This is the rear half of a child's pocket voice tutor, 48×84 mm with 9.8 mm corners and up to 20 mm thick, meeting a front half at z −3.3 whose lip is 44.4×80.4 mm and 1.2 mm deep. From the middle of the front face (x right, y up, z to the user) it carries a 1 mm board, back at z −6.15, pinned at (−18.8, 28) and (−18.8, −11), screwed at (−9, 35.5) and (9.2, −36.8); a 30×42×5 mm cell at y 5.15; a 25×15×4 mm speaker at y −25, audible on a table; and 1.4×5 mm case screws at (±14.5, ±33.9), biting 2.9 mm past the board. It guides a 6.9×4 mm left-flank key at y 19, z −6.85, whose 15.4×3.5 mm spring loop lies inside the wall, opens at the bottom for USB-C at x 0, z −7.73 and a reset pin at x −8.5, z −6.85, and at the top for 1.2 mm strap cord, and backs the board against 30 N on the talk key at y −27.4; make 50,000 yearly.

The outside is widest at z −7.2, so this ABS injection moulding parts there. Its edge openings face three ways, which takes three slides: left, top and bottom. Inside, all ribs draw toward the front.

Eight bearers, four posts and the screw pillars carry the board. The posts stand round y −27.4, and a centred 30 N puts at most 10 N on one, or 5 MPa at its tip. Screw heads sink into 3.1 mm wells with 1.1 mm of plastic under them, which leaves the 2.9 mm bite beyond the board.

The cell's bay leaves 0.5 mm a side, the speaker's pocket 0.15 mm. Behind the speaker are 24 holes of 1 mm, 19 mm² in all; four ribs 0.8 mm high keep 24 mm² open on a table, and a foot at y 31 levels the case. The side key slides over two rails, with 0.4 mm nibs that hold it during assembly. Two slots and a pocket behind them lead the strap's cord round.

The part in FreeCAD (millimetres):

```python
"""Rear shell."""

import FreeCAD as App
import Part
from FreeCAD import Vector
from math import radians, sqrt, tan

WIDTH, HEIGHT, CORNER = 48, 84, 9.8
DEPTH, WALL, RIB, DRAFT = 16, 1.6, 1, 1
HALF_X, HALF_Y = WIDTH / 2 - CORNER, HEIGHT / 2 - CORNER
LEAN = tan(radians(DRAFT))
SEAM_Z, WAIST_Z, BACK_RADIUS = -3.3, -7.2, 5  # depths of the seam and of the widest line, and the back's round edge
SEAM_R = sqrt(CORNER**2 - (SEAM_Z - WAIST_Z) ** 2)
RIM_R = 8.1
LIP_GAP = 0.1
LIP_HEIGHT = 1.2
LIP_R = RIM_R - LIP_GAP
FLOOR_Z = WALL - DEPTH
LEAD_IN = 0.3
ROOT, SINK = 0.4, 0.2  # the fillet at the foot of ribs and bosses, and how far they reach into the wall
SCREW_HOLE = 1.8
PILOT_D = 1.1
BOSS_D = 3.2
CASE_SCREWS = [(x, y) for y in (33.9, -33.9) for x in (-14.5, 14.5)]
WELL_D = 3.1
WELL_FLOOR = 1.1
BOARD_SCREWS = [(-9, 35.5), (9.2, -36.8)]  # these hold the board in the rear shell
LENS_T = 1.5
TAPE_T = 0.2
LEDGE_T = 1
DISPLAY_T = 2.1
DISPLAY_PLAY = 0.05
DISPLAY_CUSHION = (30, 46, 0.3)
POCKET_GAP = 0.15
RECESS_Z = -LENS_T - TAPE_T
LEDGE_Z = RECESS_Z - LEDGE_T
DISPLAY_Z = LEDGE_Z - DISPLAY_PLAY
BOARD_W = 41
BOARD_T = 1
BOARD_FRONT = DISPLAY_Z - DISPLAY_T - DISPLAY_CUSHION[2]
BOARD_BACK = BOARD_FRONT - BOARD_T
BEARERS, BEARER_T = (28, 10, -1, -11), 1.1  # the y of the ribs on each side of the cell that carry the board, and lead a squeeze past cell and display
PINS, PIN_D, PIN_BOSS_D = [(-18.8, y) for y in (BEARERS[0], BEARERS[-1])], 1.2, 1.8
KEY_GAP = 0.2
FREE_PLAY = 0.1
SIDE_Y = 19
SIDE_LENGTH = 6.9
SIDE_WIDTH = 4
EAR_T = 1.1
SHOCK_SLIT = (13.2, 1.3)
BAR_T = 1.1
SIDE_RESERVE = 0.3  # with the switch home the bar gives this much, at 9 N, until the ears land on the board's edge
RAIL_PITCH, RAIL_GAP, NIB = 9.2, 0.1, (1, 0.4)  # the loop slides on two rails, and has dropped behind a nib on each
SIDE_SWITCH = (3.5, 2.9, 1.4)
SIDE_STROKE = 0.2
SIDE_TRAVEL = FREE_PLAY + SIDE_STROKE
SIDE_Z = BOARD_BACK - SIDE_SWITCH[2] / 2
SIDE_SEAT = -BOARD_W / 2 - SIDE_RESERVE - SIDE_TRAVEL - EAR_T
LOOP_DEPTH = EAR_T + SHOCK_SLIT[1] + BAR_T
LANYARD_D, LANYARD_PITCH = 2.2, 4.1
LANYARD_LENGTH, LANYARD_POCKET = 3.6, (8, 38.6)  # the pocket's width, and the y of its back wall
RESET_X, RESET_D = -8.5, 1.2
USB_SHELL = (8.94, 3.16)
USB_OPENING = (9.4, 3.6)
USB_Z = BOARD_BACK - USB_SHELL[1] / 2
SPEAKER = (25, 15, 4)
SPEAKER_Y = -25
SPEAKER_CORNER = 2
GRILLE_D, GRILLE_PITCH, GRILLE_COLUMNS, GRILLE_ROWS = 1, 2.1, 10, 4  # every third column is a rib in place of holes
GRILLE_RIB = (14, 1.3, 0.8)  # the ribs keep a table or a finger off the holes: 24 mm2 stay open between them, for 19 mm2 of holes
FOOT_D, FOOT_Y = 3, 31  # a foot as high as the ribs, so that the device lies level
POST_W, POST_X = 2.2, (6, 8)  # posts back the board round the talk key: a pair below the speaker, and a pair above it
CELL = (30, 42, 5)
CELL_GAP, BAY_HEIGHT = 0.5, 2.5  # the bay takes the largest such pack, 30.5 x 42.5 x 5.3
CELL_Y = SPEAKER_Y + SPEAKER[1] / 2 + POCKET_GAP + RIB + CELL_GAP + CELL[1] / 2  # one rib parts cell and speaker
X_AXIS, Y_AXIS, Z_AXIS = Vector(1, 0, 0), Vector(0, 1, 0), Vector(0, 0, 1)


def section(points):
    """A closed face through (x, z) points; (x, z, radius) is reached by an arc, clockwise if the radius is positive."""
    edges = []
    for a, b in zip(points, points[1:] + points[:1]):
        start, end = Vector(a[0], 0, a[1]), Vector(b[0], 0, b[1])
        if len(b) == 3:
            chord = end - start
            rise = abs(b[2]) - sqrt(b[2] ** 2 - (chord.Length / 2) ** 2)
            if b[2] < 0:
                rise = -rise
            middle = (start + end) * 0.5 + Vector(-chord.z, 0, chord.x) * (rise / chord.Length)
            edges.append(Part.Arc(start, middle, end).toShape())
        else:
            edges.append(Part.LineSegment(start, end).toShape())
    return Part.Face(Part.Wire(edges))


def swept(points, half_x=HALF_X, half_y=HALF_Y):
    """The solid that an (r, z) section fills as it runs round a rectangle."""
    heights = [p[1] for p in points if p[0] == 0]
    centre = Vector(half_x, half_y, 0)
    side = section(points).translated(centre)
    end = section(points).rotated(Vector(), Z_AXIS, 90).translated(Vector(0, half_y, 0))
    quarter = side.revolve(centre, Z_AXIS, 90).multiFuse([
        end.extrude(Vector(half_x, 0, 0)),
        side.extrude(Vector(0, -half_y, 0)),
        Part.makeBox(half_x, half_y, max(heights) - min(heights), Vector(0, 0, min(heights))),
    ]).removeSplitter()
    half = quarter.fuse(quarter.mirror(Vector(), X_AXIS)).removeSplitter()
    return half.fuse(half.mirror(Vector(), Y_AXIS)).removeSplitter()


def outline(length, width, corner):
    """A rectangle round the origin, with round corners if corner is not 0; a slot if they take up its width."""
    x, y = length / 2, width / 2
    if corner == 0:
        return Part.makePolygon([Vector(-x, -y, 0), Vector(x, -y, 0), Vector(x, y, 0), Vector(-x, y, 0), Vector(-x, -y, 0)])
    u, v, m = x - corner, y - corner, corner * sqrt(0.5)
    if v < 1e-6:
        points = [(-u, -y), (u, -y), (x, 0), (u, y), (-u, y), (-x, 0)]
    else:
        points = [(-u, -y), (u, -y), (u + m, -v - m), (x, -v), (x, v), (u + m, v + m),
                  (u, y), (-u, y), (-u - m, v + m), (-x, v), (-x, -v), (-u - m, -v - m)]
    points = [Vector(a, b, 0) for a, b in points + points[:1]]
    edges = []
    for i in range(0, len(points) - 1, 3):
        # The outline turns from a side into an arc, and the next side starts where the arc ends
        if len(points) == 7:
            a, b, c, d = points[i:i + 4]
        else:
            a, b, c, d = points[i:i + 4]
        edges.append(Part.LineSegment(a, b).toShape())
        edges.append(Part.Arc(b, c, d).toShape())
    return Part.Wire(edges)


def tapered(length, width, corner, height, taper):
    """A block from z = 0 to that height, up or down; its outline shrinks by the taper on the way."""
    inset = abs(height) * tan(radians(taper))
    end = outline(length - 2 * inset, width - 2 * inset, corner - inset if corner else 0)
    return Part.makeLoft([outline(length, width, corner), end.translated(Vector(0, 0, height))], True, True)


def wall_r(z):
    """The inside of the rear shell's wall at that depth."""
    return RIM_R - (SEAM_Z - z) * LEAN


def mound(size, corner, height):
    """A drafted block that stands on z = 0, with a fillet round its foot."""
    top = corner - height * LEAN * 0.6
    return swept([(0, height), (top, height), (corner, ROOT), (corner + ROOT, 0, -ROOT), (corner + ROOT, -SINK), (0, -SINK)], size[0] / 2 - corner, size[1] / 2 - corner)


def hollow(size, corner, height):
    """A drafted pocket with its floor on z = 0."""
    top = corner + height * LEAN * 0.6
    return swept([(0, height), (top, height), (corner, ROOT), (corner - ROOT, 0, ROOT), (0, 0)], size[0] / 2 - corner, size[1] / 2 - corner)


def boss(diameter, height):
    """A drafted pillar that hangs from z = 0, with a fillet round its root."""
    root_r = diameter / 2 + height * LEAN
    profile = section([(0, -height), (diameter / 2, -height), (root_r, -ROOT), (root_r + ROOT, 0, ROOT), (root_r + ROOT, SINK), (0, SINK)])
    return profile.revolve(Vector(), Z_AXIS, 360)


def pillar(x, y, diameter):
    """A boss from the rear shell's floor up to the board."""
    return boss(diameter, BOARD_BACK - FLOOR_Z).rotated(Vector(), X_AXIS, 180).translated(Vector(x, y, FLOOR_Z))


def pin():
    """Stands on z = 0, and ends just inside the board."""
    part = Part.makeCone(PIN_D / 2, PIN_D / 2 - BOARD_T * LEAN / 2, 0.95 * BOARD_T)
    return part.makeChamfer(LEAD_IN, [e for e in part.Edges if e.CenterOfMass.z > 0.9 * BOARD_T])


def pilot(depth):
    """The hole for a thread-forming screw, with its lead-in; it runs from z = 0 toward +z."""
    hole = Part.makeCone(PILOT_D / 2, PILOT_D / 2 - depth * LEAN / 2, depth)
    return hole.fuse(Part.makeCone(PILOT_D / 2 + LEAD_IN, PILOT_D / 2 - LEAD_IN, 2 * LEAD_IN)).removeSplitter()


def grown(size, margin):
    return size[0] + 2 * margin, size[1] + 2 * margin


BACK_Z = BACK_RADIUS - DEPTH  # the centre of the back's round edge
BACK_R = sqrt((CORNER - BACK_RADIUS) ** 2 - (WAIST_Z - BACK_Z) ** 2)


def blend(radius):
    """Where the flank of that radius runs into the back's round edge."""
    share = radius / (CORNER - BACK_RADIUS)
    return BACK_R * share, WAIST_Z + (BACK_Z - WAIST_Z) * share


def rear_skin():
    return swept([(0, SEAM_Z), (SEAM_R, SEAM_Z), (*blend(CORNER), CORNER), (BACK_R, -DEPTH, BACK_RADIUS), (0, -DEPTH)])


def rear_room():
    flank, knee = CORNER - WALL, WAIST_Z - 1.8
    return swept([(0, 0), (RIM_R + LEAD_IN / 2, 0), (RIM_R + LEAD_IN / 2, SEAM_Z), (wall_r(SEAM_Z - LEAD_IN), SEAM_Z - LEAD_IN),
                  (sqrt(flank**2 - (WAIST_Z - knee) ** 2), knee), (*blend(flank), flank), (BACK_R, FLOOR_Z, BACK_RADIUS - WALL), (0, FLOOR_Z)])


def port(origin, x_dir, z_dir, size, depth):
    """A round or round-ended opening through the flank, drafted for its slide; the origin lies on the widest line and z_dir faces out."""
    length, width = grown(size, -depth * LEAN / 2)
    height = depth + WALL
    if length > width:
        part = tapered(length, width, width / 2, height, -DRAFT / 2)
    else:
        part = Part.makeCone(width / 2, width / 2 + height * tan(radians(DRAFT / 2)), height)
    turn = App.Rotation(x_dir, z_dir.cross(x_dir), z_dir, "ZXY")
    return part.transformed(App.Placement(origin - z_dir * depth, turn).toMatrix())


def ports():
    """Openings for the side key, the USB plug, the reset pin and the lanyard."""
    depth = CORNER - LIP_R + RIB / 2
    side = port(Vector(-WIDTH / 2, SIDE_Y, SIDE_Z), Y_AXIS, Vector(-1, 0, 0), (SIDE_LENGTH + 2 * KEY_GAP, SIDE_WIDTH + 2 * KEY_GAP), depth)
    usb, reset = [port(Vector(x, -HEIGHT / 2, z), X_AXIS, Vector(0, -1, 0), size, depth)
                  for x, z, size in ((0, USB_Z, USB_OPENING), (RESET_X, SIDE_Z, (RESET_D, RESET_D)))]
    top = [port(Vector(s * LANYARD_PITCH / 2, HEIGHT / 2, WAIST_Z), Z_AXIS, Y_AXIS, (LANYARD_LENGTH, LANYARD_D), depth) for s in (-1, 1)]
    return [side, usb, reset] + top


def rear_ribs():
    """All that stands on the rear shell's floor; some of it runs on into the walls."""
    root, bay_x = FLOOR_Z - SINK, CELL[0] / 2 + CELL_GAP + RIB / 2 + CORNER / 2

    # Cell bay and speaker pocket
    bays = [(Vector(0, CELL_Y, FLOOR_Z), grown(CELL, CELL_GAP), 1), (Vector(0, SPEAKER_Y, FLOOR_Z), grown(SPEAKER, POCKET_GAP), SPEAKER_CORNER)]
    mounds = [mound(grown(size, RIB), corner + RIB, BAY_HEIGHT).translated(place) for place, size, corner in bays]
    part = mounds[0].fuse(mounds[1]).removeSplitter()
    for place, size, corner in bays:
        part = part.cut(hollow(size, corner, 2 * BAY_HEIGHT).translated(place))

    # Posts round the talk key, and bearers from the cell's bay to the side walls
    post = tapered(POST_W, BEARER_T, 0, BOARD_BACK - root, 0.6 * DRAFT)
    bearer = tapered(CORNER, BEARER_T, 0, BOARD_BACK - root, 0.6 * DRAFT)
    added = [post.translated(Vector(s * x, SPEAKER_Y + side * (SPEAKER[1] / 2 + POCKET_GAP + RIB / 2), root))
             for side, x in zip((-1, 1), POST_X) for s in (-1, 1)]
    added += [bearer.translated(Vector(s * bay_x, y, root)) for s in (-1, 1) for y in BEARERS]

    # Pillars for the screws, and the board's pins on their seats
    added += [pillar(x, y, WELL_D + 2 * RIB) for x, y in CASE_SCREWS]
    added += [pillar(x, y, BOSS_D) for x, y in BOARD_SCREWS]
    added += [pillar(x, y, PIN_BOSS_D) for x, y in PINS]
    added += [pin().translated(Vector(x, y, BOARD_BACK)) for x, y in PINS]

    # Rails under the side key's loop; each nib is square toward the loop, and ramped for its way in
    rails, rail_z = [SIDE_Y + s * RAIL_PITCH / 2 for s in (-1, 1)], SIDE_Z - SIDE_WIDTH / 2 - RAIL_GAP
    rail = tapered(CORNER, BEARER_T, 0, rail_z - root, 0.6 * DRAFT)
    nib_x = SIDE_SEAT + LOOP_DEPTH + SIDE_TRAVEL + SIDE_RESERVE
    nib = section([(0, 0), (NIB[0] + 2 * NIB[1], 0), (NIB[0], NIB[1]), (0, NIB[1])]).extrude(Vector(0, 0.9 * RIB, 0))
    for y in rails:
        added.append(rail.translated(Vector(-bay_x, y, root)))
        added.append(nib.translated(Vector(nib_x, y - 0.9 * RIB / 2, rail_z)))

    # Pocket that leads the lanyard from one hole to the other
    (width, back), top = LANYARD_POCKET, SEAM_Z - LIP_HEIGHT - 2 * LIP_GAP
    added.append(tapered(width + 2 * RIB, CORNER, 2 * RIB, root - top, -0.6 * DRAFT).translated(Vector(0, back - RIB + CORNER / 2, top)))
    part = part.multiFuse(added).removeSplitter()
    return part.cut(tapered(width, CORNER, RIB, root - top, 0.6 * DRAFT).translated(Vector(0, back + CORNER / 2, top)))


def grille_columns(ribs):
    """The x of the grille's ribs, or of its columns of holes."""
    return [(k - (GRILLE_COLUMNS - 1) / 2) * GRILLE_PITCH for k in range(GRILLE_COLUMNS) if (k % 3 == 0) == ribs]


def stand_off(part):
    """A rib or foot that hangs from z = 0, with its lower edge rounded."""
    return part.makeFillet(ROOT, [e for e in part.Edges if e.CenterOfMass.z < -0.9 * GRILLE_RIB[2]])


def make_rear_shell():
    length, width, height = GRILLE_RIB
    foot = stand_off(Part.makeCone(FOOT_D / 2, FOOT_D / 2 - height * LEAN, height, Vector(), Vector(0, 0, -1)))
    rib = stand_off(tapered(length, width, width / 2, -height, DRAFT)).rotated(Vector(), Z_AXIS, 90)
    room = rear_room().cut(rear_ribs())
    shell = rear_skin().cut(room)
    for opening in ports():
        shell = shell.cut(opening)

    # Wells and clearance holes for the case's screws, and pilot holes for the board's
    for x, y in CASE_SCREWS:
        floor = Vector(x, y, BOARD_BACK - WELL_FLOOR)
        shell = shell.cut(Part.makeCone(WELL_D / 2, WELL_D / 2 + DEPTH * LEAN, DEPTH, floor, Vector(0, 0, -1)))
        shell = shell.cut(Part.makeCylinder(SCREW_HOLE / 2, WELL_FLOOR, floor))
    for x, y in BOARD_SCREWS:
        shell = shell.cut(pilot(BOARD_BACK - FLOOR_Z - ROOT).rotated(Vector(), X_AXIS, 180).translated(Vector(x, y, BOARD_BACK)))

    # The foot, and the speaker's grille between its ribs
    feet = [foot.translated(Vector(0, FOOT_Y, -DEPTH))]
    feet += [rib.translated(Vector(x, SPEAKER_Y, -DEPTH)) for x in grille_columns(ribs=True)]
    shell = shell.multiFuse(feet)
    holes = [Part.makeCone(GRILLE_D / 2, GRILLE_D / 2 + 2 * WALL * LEAN, 2 * WALL,
                           Vector(x, SPEAKER_Y + (k - (GRILLE_ROWS - 1) / 2) * GRILLE_PITCH, -DEPTH))
             for x in grille_columns(ribs=False) for k in range(GRILLE_ROWS)]
    return shell.cut(Part.makeCompound(holes)).removeSplitter()


result = make_rear_shell()
Part.show(result)
```
